Please design the gear that sits on the gear motor of a massage head. Measure from the motor's front face. The shaft is 4 mm across and 12 mm long, with a flat over its last 8 mm that leaves 3.5 mm. The gear drives a nylon gear of 23 teeth, module 1, 20 degrees, at the same speed on a shaft 23 mm away; that gear's teeth lie from 4.4 to 8.4 mm, and on the pitch circle they are 0.15 mm thinner than half the pitch. Torque is 0.18 N m at most, either way, at up to 75 rpm, greased.

Screw heads reach out to 3.9 mm. A cover leaves 12 mm across around the shaft beyond the teeth, up to 13.4 mm. The gear must come off for service. We need five a year.

Equal speed at 23 mm centres fixes 23 teeth. What remains is the grip on a 4 mm shaft. At 2 mm radius, 0.18 N m is 90 N, so I use an M2.5 set screw on the flat, and the gear is aluminium 6061 to give that screw a lasting thread.

The hub is on the outer side, 4.5 mm long, because the screw heads leave only 0.5 mm behind the teeth. The screw sits 10.65 mm from the motor's face, over the flat. With a hub of 11 mm, a 4 mm screw that bears on the flat ends level with the hub's surface, so nothing sticks out toward the cover.

Hub, rim and bore are turned in one chucking, and the teeth are hobbed on the bore, so they run true to the shaft. The teeth are 0.15 mm thinner than half the pitch, like the mate's, which gives the pair 0.3 mm backlash, since the mate is nylon.

CAD program (FreeCAD, mm):

```python
"""Motor gear. A set screw in its hub bears on the flat of the motor's shaft.

z = 0 is the face of the teeth toward the motor, 4.4 mm from the motor's front face; z points away from the motor.
"""

import math

import FreeCAD as App
import Part
from FreeCAD import Vector

LEAD_IN = 0.3
MODULE = 1
PRESSURE_ANGLE = 20
ADDENDUM, DEDENDUM = 0.9, 1.25
SPUR_TEETH, SPUR_W, SPUR_BACKLASH = 23, 4, 0.3  # this gear and its mate alike; the backlash is that of the pair
MOTOR_HUB_D, MOTOR_HUB_L = 11, 4.5
SET_SCREW_D = 2.5
MOTOR_SHAFT = 4  # shaft diameter
SET_SCREW_AT = SPUR_W + MOTOR_HUB_L / 2


def polar(radius, angle):
    return Vector(radius * math.cos(angle), radius * math.sin(angle), 0)


def running_bore(d, length):
    """Cutter for the shaft's bore, up from z = 0, chamfered at both ends."""
    r = d / 2
    profile = Part.makePolygon([
        Vector(0, 0, 0),
        Vector(r + LEAD_IN, 0, 0),
        Vector(r, 0, LEAD_IN),
        Vector(r, 0, length - LEAD_IN),
        Vector(r + LEAD_IN, 0, length),
        Vector(0, 0, length),
        Vector(0, 0, 0),
    ])
    return Part.Face(profile).revolve(Vector(0, 0, 0), Vector(0, 0, 1), 360)


def involute_flank(teeth, addendum, backlash):
    """(radius, half angle of the tooth) at the root, at the start of the involute, on the pitch circle and at the tip."""
    pressure, pitch_r = math.radians(PRESSURE_ANGLE), teeth * MODULE / 2
    base_r, root_r = pitch_r * math.cos(pressure), pitch_r - DEDENDUM * MODULE
    at_base = (math.pi * MODULE - backlash) / (4 * pitch_r) + math.tan(pressure) - pressure
    flank = []
    for radius in (root_r, max(base_r, root_r + MODULE / 3), pitch_r, pitch_r + addendum):
        roll = math.acos(min(base_r / radius, 1))
        flank.append((radius, at_base - math.tan(roll) + roll))
    return flank


def gear_outline(teeth, flank):
    """All teeth of a gear, the first on +x."""
    step = 2 * math.pi / teeth
    edges = []
    for k in range(teeth):
        up, down = ([polar(r, k * step + side * half) for r, half in flank] for side in (-1, 1))
        next_root = polar(flank[0][0], (k + 1) * step - flank[0][1])
        edges += [
            Part.LineSegment(up[0], up[1]).toShape(),
            Part.Arc(up[1], up[2], up[3]).toShape(),
            Part.LineSegment(up[3], down[3]).toShape(),
            Part.Arc(down[3], down[2], down[1]).toShape(),
            Part.LineSegment(down[1], down[0]).toShape(),
            Part.LineSegment(down[0], next_root).toShape(),
        ]
    return Part.Face(Part.Wire(edges))


def spur_outline():
    return gear_outline(SPUR_TEETH, involute_flank(SPUR_TEETH, ADDENDUM, SPUR_BACKLASH))


length = SPUR_W + MOTOR_HUB_L
hub = Part.makeCylinder(MOTOR_HUB_D / 2, length)
hub = hub.makeChamfer(LEAD_IN, [e for e in hub.Edges if e.CenterOfMass.z > length - 0.01])

gear = spur_outline().extrude(Vector(0, 0, SPUR_W)).fuse(hub).removeSplitter()
gear = gear.cut(running_bore(MOTOR_SHAFT, length))
gear = gear.cut(Part.makeCylinder(SET_SCREW_D / 2, MOTOR_HUB_D, Vector(0, 0, SET_SCREW_AT), Vector(1, 0, 0)))

result = gear
Part.show(result)
```
